A resolver has to sit on the back of a servo motor's brake, true to the shaft, and be free to turn when the commutation angle is set. With the brake's back face as zero and rearward positive, the resolver's stator is 36.8 mm across and fills the length from -8.74 to +7.26 mm; the brake offers a 44 mm bore and three M3 threads on a 51 mm circle, 120° apart, and a flat ring with the same three screws clamps the stator from behind. A circuit board nearby limits the outside to 62 mm, and the brake's circlip below needs everything to stay behind -16 mm. The brake is magnetic and reaches about 109 °C, and its flux should stay out of the resolver. One a motor, 600 a year.

The carrier is a stepped ring that hangs the resolver half inside the brake's bore, which saves length. Aluminium 6061-T6 is not magnetic, so it does not lead the brake's flux into the resolver.

The 43.96 mm pilot fits the brake's bore, and the 36.84 mm seat takes the stator with 0.04 mm of play, loose enough to turn by hand. Both are turned in one chucking, so that they share an axis. Between them is a 3.6 mm wall.

At the front a lip 1.5 mm thick, with a 33 mm bore, stops the stator. At the back the 60 mm flange ends 0.1 mm short of the stator's end. The clamp ring therefore presses on the stator first, and slackening the three screws frees it. The screws pass through 3.4 mm holes in the flange and hold carrier and resolver at once.

The part in OpenSCAD (millimetres):

```openscad
// Resolver carrier. Aluminium, which keeps the brake's flux from the resolver.
//
// z = 0 is the lip's front face, 10.24 in front of the brake's back face; +Z points rearward.

$fn = 96;
eps = 0.01;

SEAM_X = 55;
HALF_H = 44.5;
LEAD_IN = 0.5;
PLAY = 0.04;
REAR_X = SEAM_X + HALF_H;
BRAKE_BORE = 44;
BRAKE_SINK = 2;
BRAKE_PLATE_T = 3;
ARMATURE_T = 6;
BRAKE_GAP = 0.2;
POT_H = 18;
LINING_T = 1;
BRAKE_DISC_T = 3.04;
SPACER_L = BRAKE_DISC_T + 2 * LINING_T + ARMATURE_T + BRAKE_GAP;
BRAKE_X = REAR_X - BRAKE_SINK;
LINING_X = BRAKE_X + BRAKE_PLATE_T;
POT_X = LINING_X + SPACER_L;
POT_BACK_X = POT_X + POT_H;
RESOLVER_X = 121;
RESOLVER_D = 36.8;
RESOLVER_W = 16;
CARRIER_D = 60;
CARRIER_LIP_D = 33;
CARRIER_LIP_T = 1.5;
CLAMP_NIP = 0.1;
CLAMP_SCREW_R = 25.5;
CLAMP_SCREW_ANGLES = [0:120:240];
CARRIER_X = RESOLVER_X - CARRIER_LIP_T;
NUT_X = RESOLVER_X + RESOLVER_W;
CLEARANCE = 3.4;  // M3

// Places on a circle; the angles count from the top.
module spots(radius, angles) {
    for (a = angles)
        rotate([0, 0, a]) translate([0, radius, 0]) children();
}

lip = CARRIER_LIP_D / 2;
seat = (RESOLVER_D + PLAY) / 2;
pilot = (BRAKE_BORE - PLAY) / 2;
rim = CARRIER_D / 2;
c = LEAD_IN;
face = POT_BACK_X - CARRIER_X;
top = NUT_X - CLAMP_NIP - CARRIER_X;

module carrier() {
    difference() {
        // Half section, through corners [radius, z].
        rotate_extrude()
            polygon([
                [lip, 0], [pilot - c, 0], [pilot, c], [pilot, face],
                [rim, face], [rim, top - c], [rim - c, top],
                [seat + c, top], [seat, top - c],
                [seat, CARRIER_LIP_T], [lip, CARRIER_LIP_T]
            ]);
        spots(CLAMP_SCREW_R, CLAMP_SCREW_ANGLES)
            translate([0, 0, face - eps])
                cylinder(d = CLEARANCE, h = top - face + 2 * eps);
    }
}

carrier();
```
